A thin diaphragm is the only barrier between pure gas and the moving parts of a valve. It also closes the valve, and must open it again by its own spring.

- Body below: a flat rim face, 16.5 mm inside and 18.8 mm outside. Heights are from this face.
- Clamp above: same ring, with a recess 16.5 mm wide and 0.8 mm deep over the middle.
- Seat: plastic ring with a 4.6 mm bore on the axis, its top 0.17 mm up.
- A button with a crown of 50 mm radius pushes the middle down 0.5 mm to shut.
- Gas: nitrogen or argon below the diaphragm, from vacuum to 10.3 bar gauge. Air above.
- Leak to outside: at most 1e-9 mbar l/s helium. No rubber or grease.
- Surroundings: -10 to 60 °C.
- Four valves per gas stick, so 4,000 a year.

A part that seals, bends and springs back can be a single piece of foil. I blank it from hard-rolled nickel alloy C-22, 0.15 mm thick, and press a shallow dome into it. The alloy is strong enough to act as a spring and needs no coating against the gas.

The dome rises 0.6 mm over the 16.5 mm opening. Open, it stands 0.43 mm above the seat at the centre, which lets the gas through. Shut, the button has moved it 0.5 mm, so 0.1 mm of dome is left at the centre. It isn't pushed below its rim, where it might stay down.

With the valve open, gas stretches the dome like part of a sphere. Its radius is (8.25² + 0.6²) / (2 × 0.6) = 57 mm, so 10.3 bar gives 1.03 × 57 / (2 × 0.15) = 196 MPa. Bending comes on top of that, and the cycle life has still to be tested.

The outer 1.15 mm stays flat and is clamped metal to metal, which makes the outside seal.

CAD program (build123d, mm):

```python
"""Valve diaphragm."""

from build123d import *

FOIL = 0.15
DOME = 0.6
RIM_D = 18.8
CHAMBER_D = 16.5


def dome(z):
    """A diaphragm's face from the axis to its rim. Returns both ends."""
    ends = (0, z + DOME), (CHAMBER_D / 2, z)
    TangentArc(*ends, tangent=(1, 0))
    return ends


form = dome
rim_d = RIM_D
thickness = FOIL

with BuildPart() as p:
    with BuildSketch(Plane.XZ):
        with BuildLine():
            under, over = form(0), form(thickness)
            Polyline(under[1], (rim_d / 2, 0), (rim_d / 2, thickness), over[1])
            Line(under[0], over[0])
        make_face()
    revolve(axis=Axis.Z)

result = p.part
```
